Hold down a 2.15 kg battery in a robot that people carry about at any angle: 21 N in every direction. The same piece carries the controller board.

Datum: middle of the battery's underside, on the robot's floor.

- Battery: 94 mm in x, 151 in y, 65 high. Its size varies a little, so allow for a soft layer on top.
- Its two tabs are on the +x face at y = 56 to 64, heights 10 and 55. Their connectors run towards the middle as far as y = 42, and the leads to y = 24, before turning away.
- Floor threads, M3: (-61, ±35), (61, -35), (61, 5).
- Board: 80 x 110 mm, holes for M3 at (±35, ±37), on pressed-in standoffs that need 4.2 mm holes.
- The deck is 114 mm above the floor.

We build 50 robots a year.

One sheet piece does both jobs: a hat over the battery, laser-cut and bent from 2.28 mm 5052-H32. That alloy takes the 2.5 mm inside bends, where 6061-T6 would risk cracks.

The legs stand 1.5 mm clear of the battery in x and end in feet with 3.4 mm screw holes. Two ears, 40 mm wide, bend down over the ends and hold it in y, also with 1.5 mm to spare. They overlap the battery by nearly 14 mm.

The top's underside is 71 mm high. The 6 mm over the battery is for a foam pad, which presses it down and takes up differences in height.

The strap is 90 mm wide. Its +x leg is cut away beyond y = 15, with the top's corner beyond x = 41, so connectors and leads pass freely. The remaining 60 mm of leg keeps two screws. Four 4.2 mm holes in the top take the board's standoffs.

The model, in build123d:

```python
"""Battery strap."""

from build123d import *

M3_FREE = 3.4
BATTERY_W = 94
BATTERY_L = 151
BATTERY_H = 65
PAD_FITTED = 6
STRAP_T, STRAP_R, STRAP_W, STRAP_SPAN, STRAP_PLAY = 2.28, 2.5, 90, 134, 1.5
STRAP_H = BATTERY_H + PAD_FITTED
EAR_W, EAR_L = 40, 22
STRAP_NOTCH, STRAP_NOTCH_R = (41, 15), 4  # the rear leg is cut back to this corner, clear of the receptacles and their leads
STRAP_SCREWS = [(-61, -35), (-61, 35), (61, -35), (61, 5)]
STANDOFF_D = 4.2
CONTROLLER_HOLES = [(x, y) for x in (-35, 35) for y in (-37, 37)]

leg, ear, t = BATTERY_W / 2 + STRAP_PLAY, BATTERY_L / 2 + STRAP_PLAY, STRAP_T
top, hem = STRAP_H + t, STRAP_H + t - EAR_L
with BuildPart() as strap:
    with BuildSketch(Plane.XZ) as hat:
        Polygon((0, STRAP_H), (leg, STRAP_H), (leg, 0), (STRAP_SPAN / 2, 0), (STRAP_SPAN / 2, t), (leg + t, t), (leg + t, top), (0, top), align=None)
        for corner, r in (((leg, STRAP_H), STRAP_R), ((leg + t, top), STRAP_R + t), ((leg + t, t), STRAP_R), ((leg, 0), STRAP_R + t)):
            fillet(hat.vertices().sort_by_distance(corner)[0], r)
        mirror(about=Plane.YZ)
    extrude(amount=STRAP_W / 2, both=True)
    with BuildSketch(Plane.YZ) as ears:
        Polygon((0, STRAP_H), (ear, STRAP_H), (ear, hem), (ear + t, hem), (ear + t, top), (0, top), align=None)
        for corner, r in (((ear, STRAP_H), STRAP_R), ((ear + t, top), STRAP_R + t)):
            fillet(ears.vertices().sort_by_distance(corner)[0], r)
        mirror(about=Plane.YZ)
    extrude(amount=EAR_W / 2, both=True)
    with BuildSketch(), Locations(STRAP_NOTCH):
        RectangleRounded(STRAP_SPAN, STRAP_W, STRAP_NOTCH_R, align=Align.MIN)
    extrude(amount=top, mode=Mode.SUBTRACT)
    with Locations(*STRAP_SCREWS):
        Hole(M3_FREE / 2)
    with Locations(*CONTROLLER_HOLES):
        Hole(STANDOFF_D / 2)

result = strap.part
```
